- A landing foot for one corner of a 29 g toy quadcopter; it also keeps the motor in its tube.
- Datum: motor axis, heights from the floor, mm.
- Tube above: ends at z 7.8, 7.35 across outside. Its bore is 6.22 at the mouth and narrows to 6.17 at z 10.4.
- Motor: 6 across, base at z 10.4; it must be held up against a lip at its top.
- On one side the tube has a rib, 2.95 wide at its lower end and reaching 5.0 from the axis. A lead way inside it, 1.5 wide, opens at the bottom and has to be closed.
- Two 0.4 leads leave the motor's base and turn up into that way.
- Loads: landings, and falls from 1 m (0.28 J for the whole craft).
- Stays in without a separate fastener; 800,000 a year.

Holding the motor and standing on the floor lie on one axis, so one stepped plug does both. It is injection moulded in ABS and hollow, with walls of about 0.9 mm, to save mass and avoid sink marks.

The spigot follows the bore's taper and is 0.06 mm larger. Five pointed crush ribs stand about 0.1 mm proud of the bore and take up the scatter of both mouldings. The spigot's rim meets the motor's base at z 10.4.

A flange from z 6.9 to 7.8 butts on the tube's end, so a landing load goes into the tube's wall and not into the press fit. A lid on the flange closes the rib. A small key enters the lead way and sets the angle, and a slot in the spigot lets the leads turn upward. Below the flange the plug steps from 5.4 to a 4 mm toe with a rounded end.

CAD program (CadQuery, mm):

```python
"""Foot."""

import math
import cadquery as cq

WALL = 0.9
DRAFT = 1
RIB_DRAFT = 0.6
GAP = 0.1
RIDGE_Z = 19.7
POD_D = 7.6
POD_Z = 7.8
POD_RIB_WIDTH, POD_RIB_R = 3.2, 5.1
WIRE_WAY, WIRE_WAY_R = 1.3, 4.1  # inside the rib
GRIP_LENGTH, BORE_MOUTH_D, MOTOR_PRESS = 2.8, 6.22, 0.04
CRUSH, CRUSH_RIB_WIDTH = 0.2, 0.8  # pointed ribs stand this much too tight across a seat
FOOT_D, TOE_D, TOE_HEIGHT, FLANGE_Z = 5.4, 4, 3, 6.9
FOOT_PRESS, FOOT_SLOT_Z, FOOT_RIBS = 0.06, 8.5, 5
MOTOR_D, MOTOR_LENGTH, MOTOR_TOP = 6, 14, 24.4
MOTOR_Z = MOTOR_TOP - MOTOR_LENGTH


def tan(degrees):
    return math.tan(math.radians(degrees))


def rib(x0, x1, y0, y1, z0, z1, draft=RIB_DRAFT):
    """A block that has these sizes at z0 and narrows toward z1."""
    return (
        cq.Workplane("XY", origin=((x0 + x1) / 2, (y0 + y1) / 2, z0))
        .rect(abs(x1 - x0), abs(y1 - y0))
        .extrude(z1 - z0, taper=draft)
    )


def turned(*outline):
    """A solid of revolution about z from (radius, z) points."""
    return cq.Workplane("XZ").polyline(outline).close().revolve(360, (0, 0), (0, 1))


def pointed_rib(tip, back, start, end, width=CRUSH_RIB_WIDTH):
    """An upright crush rib on the +x side of a seat, with a lead-in at its start."""
    side = (
        cq.Workplane("XZ")
        .polyline([(back, start), (tip, start + math.copysign(width, end - start)), (tip, end), (back, end)])
        .close()
        .extrude(width / 2, both=True)
    )
    point = (
        cq.Workplane("XY", origin=(0, 0, start))
        .polyline([(tip, 0), (back, width / 2), (back, -width / 2)])
        .close()
        .extrude(end - start)
    )
    return side.intersect(point)


def pod_r(z):
    return POD_D / 2 - abs(z - RIDGE_Z) * tan(RIB_DRAFT)


def bore_r(z):
    share = (z - POD_Z) / (MOTOR_TOP - GRIP_LENGTH - POD_Z)
    return (BORE_MOUTH_D + (MOTOR_D - MOTOR_PRESS - BORE_MOUTH_D) * share) / 2


def make_foot():
    """A stepped plug: its spigot holds the motor up against the pod's lip."""
    toe, foot, flange = TOE_D / 2, FOOT_D / 2, pod_r(POD_Z)
    grip = [(bore_r(z) + FOOT_PRESS / 2, z) for z in (POD_Z, MOTOR_Z - 0.4)]
    side = cq.Sketch().polygon(
        [(0, 0), (toe - 0.05, 0), (toe, TOE_HEIGHT), (foot - 0.05, TOE_HEIGHT), (foot, FLANGE_Z), (flange, FLANGE_Z), (flange, POD_Z),
         *grip, (grip[1][0] - 0.2, MOTOR_Z), (0, MOTOR_Z), (0, 0)]
    )
    for x, z, radius in ((toe - 0.05, 0, 1.7), (foot - 0.05, TOE_HEIGHT, 0.5), (flange, FLANGE_Z, 0.75)):
        side = side.reset().vertices(cq.selectors.NearestToPointSelector((x, z, 0))).fillet(radius)
    plug = cq.Workplane("XZ").placeSketch(side.reset()).revolve(360, (0, 0), (0, 1))

    lid = (  # closes the wire rib
        cq.Workplane("XY")
        .box(POD_RIB_R - 1, POD_RIB_WIDTH - 0.25, POD_Z - FLANGE_Z - GAP, centered=(False, True, False))
        .edges("|Z")
        .fillet(0.7)
        .faces("<Z")
        .edges()
        .fillet(0.6)
        .translate((pod_r(POD_Z) - POD_D / 2 - POD_RIB_R, 0, FLANGE_Z + GAP))
    )
    plug = plug.union(lid)

    # Crush ribs, key, core and slot for the leads
    crush = pointed_rib(bore_r(POD_Z + 1) + CRUSH / 2, MOTOR_D / 2 - GAP, MOTOR_Z - GAP, POD_Z)
    for i in range(FOOT_RIBS):
        plug = plug.union(crush.rotate((0, 0, 0), (0, 0, 1), i * 360 / FOOT_RIBS))
    plug = plug.union(rib(-WIRE_WAY_R + GAP, -foot, -WIRE_WAY / 2, WIRE_WAY / 2, POD_Z, FOOT_SLOT_Z))
    cup = grip[1][0] - WALL
    core = turned(
        (0, WALL + GAP), (toe - 1.4, WALL + GAP), (toe - WALL - 0.05, 1.7), (toe - WALL, TOE_HEIGHT + WALL), (foot - WALL - 0.05, TOE_HEIGHT + WALL + 0.3),
        (foot - WALL, POD_Z), (cup - 0.05, POD_Z + 0.3), (cup, MOTOR_Z), (0, MOTOR_Z)
    )
    slot = rib(-POD_RIB_R, 0, -WIRE_WAY / 2 - GAP, WIRE_WAY / 2 + GAP, MOTOR_Z, FOOT_SLOT_Z, DRAFT)
    return plug.cut(core).cut(slot)


result = make_foot()
```
